Once a camera dolly is level, its jack stems must not rattle or creep in their threads, so each needs a ring that is run down by hand against the frame. The stem is M20 × 2.5 and stands square to a flat steel face; at the front jacks it comes out of a 26 mm threaded pin that ends flush with this face, and the ring should reach past that pin onto the frame. A knob on the stem is 95 mm above the face and must be free to come down 75 mm. Dolly sets use four each, 100 a year.

This is a jam nut worked by fingers, so it needs a flat seat, enough thread and a comfortable diameter. It is turned from 6061-T6 bar and tapped M20 through.

The outside is 38 mm. After a 1.5 mm chamfer the flat seat reaches 35 mm across, so it bears on the frame 4.5 mm beyond the edge of the 26 mm pin.

The knob leaves room for 20 mm of height. I take 14 mm: that gives 5.6 turns of thread, ample for a hand-tight ring, and keeps 81 mm of travel. Both outer edges have the same chamfer, so the ring can go on either way up and has no sharp edge for the hand.

CAD program (build123d, mm):

```python
"""Lock ring."""

from functools import cache
from math import hypot
from build123d import *

JACK_D = 20
RING_D = 38
RING_H = 14


def chamfered(corners):
    """The corners of an outline; a third figure is a chamfer there."""
    points = []
    for k, (x, y, *size) in enumerate(corners):
        for nx, ny, *_ in (corners[k - 1], corners[(k + 1) % len(corners)]) if size else ():
            share = size[0] / hypot(nx - x, ny - y)
            points.append((x + (nx - x) * share, y + (ny - y) * share))
        points += [] if size else [(x, y)]
    return points


def turned(*corners):
    """The half section (radius, height) of a round piece."""
    with BuildSketch(Plane.XZ) as section:
        Polygon(*chamfered(corners), align=None)
    return section.sketch


@cache
def make_lock_ring():
    with BuildPart() as ring:
        revolve(turned((JACK_D / 2, 0), (RING_D / 2, 0, 1.5), (RING_D / 2, RING_H, 1.5), (JACK_D / 2, RING_H)))
    return ring.part


result = make_lock_ring()
```
